- Closes one side of a prosthetic arm's friction elbow, and comes off when the friction is set.
- Datum: the elbow block's outer face, z = 0, on the elbow's axis, Z outward.
- Block: a round recess of 29 mm opens in this face. The block stays still while the axle turns by 110°.
- Axle: ends at z = 3.5, with an M3 thread 8 mm deep in its end.
- Nut on the axle: 13 mm across flats, up to z = 2.55.
- Disc springs under the nut: 20 mm across, up to z = -1.45 at their inner edge.
- It should stand no more than 7 mm out of the block, with nothing for a sleeve to catch on.
- Splashes and knocks; no working load.
- 60 a year.

The cap has to cover a nut and a 29 mm recess, yet turn against the block. It is therefore fixed to the axle alone: its roof sits on the axle's end at z = 3.5, and one countersunk M3 screw holds it.

A flange of 28.2 mm lies flush in the recess, with 0.4 mm of room all round, so it keeps coarse dirt out without rubbing. It is 1.2 mm thick, which keeps it above the springs.

The bore of 16.6 mm clears the nut's corners, which measure 15 mm. The roof is 2 mm thick, so the cap stands 5.5 mm out. It is 19.5 mm across there, with a chamfered rim and a sunk screw head.

It is printed in PETG on its flange, solid and in 0.1 mm layers, because the roof and countersink are thin. The roof spans the bore 4.7 mm above the bed, so it is printed on support, which comes out through the open bore. Its seat for the axle is then scraped flat.

The part in build123d (millimetres):

```python
"""Pivot cap. Screwed to the axle's end, with a flange that closes the block; z = 0 is the block's face."""

from build123d import *

LEAD = 0.4  # room round the flange
M3_CLEAR = 3.4
M3_SINK = 6.9
STRUT_IN = 31
BLOCK_OUT = 52.5
CAP_D, CAP_OUT = 19.5, 58
STACK_ROOM_D = 29
HUB_L = 25
CUT = Mode.SUBTRACT
ON_BASE = (Align.CENTER, Align.CENTER, Align.MIN)


def peg(at, way, d, length, mode=Mode.ADD):
    with Locations(Plane(at, z_dir=way)):
        Cylinder(d / 2, length, align=ON_BASE, mode=mode)


def hole(at, way, d, depth, mouth=0.0):
    """A hole that starts at a point; mouth is the diameter of its countersink or lead-in."""
    peg(at, way, d, depth, CUT)
    if mouth:
        with Locations(Plane(at, z_dir=way)):
            Cone(mouth / 2, d / 2, (mouth - d) / 2, align=ON_BASE, mode=CUT)


def sunk_hole(at, way, depth):
    """For a countersunk M3 screw; the top of its head lies at the point, and the way to it is cut free."""
    hole(at, way, M3_CLEAR, depth, M3_SINK - 0.2)
    hole(at, -Vector(way), M3_SINK, 8)


def turned(points, mode=Mode.ADD):
    """A half section of radii and heights, revolved about Z."""
    with BuildSketch(Plane.XZ) as half:
        Polygon(*points, align=None)
    revolve(half.sketch, Axis.Z, mode=mode)


high, roof, bore, flange = CAP_OUT - BLOCK_OUT, STRUT_IN + HUB_L - BLOCK_OUT, 8.3, STACK_ROOM_D / 2 - LEAD
with BuildPart() as cap:
    turned([(0, high), (CAP_D / 2 - 0.6, high), (CAP_D / 2, high - 0.6), (CAP_D / 2, 0), (flange, 0), (flange, -1.2), (bore, -1.2), (bore, roof), (0, roof)])
    sunk_hole((0, 0, high), (0, 0, -1), 5)

result = cap.part
```
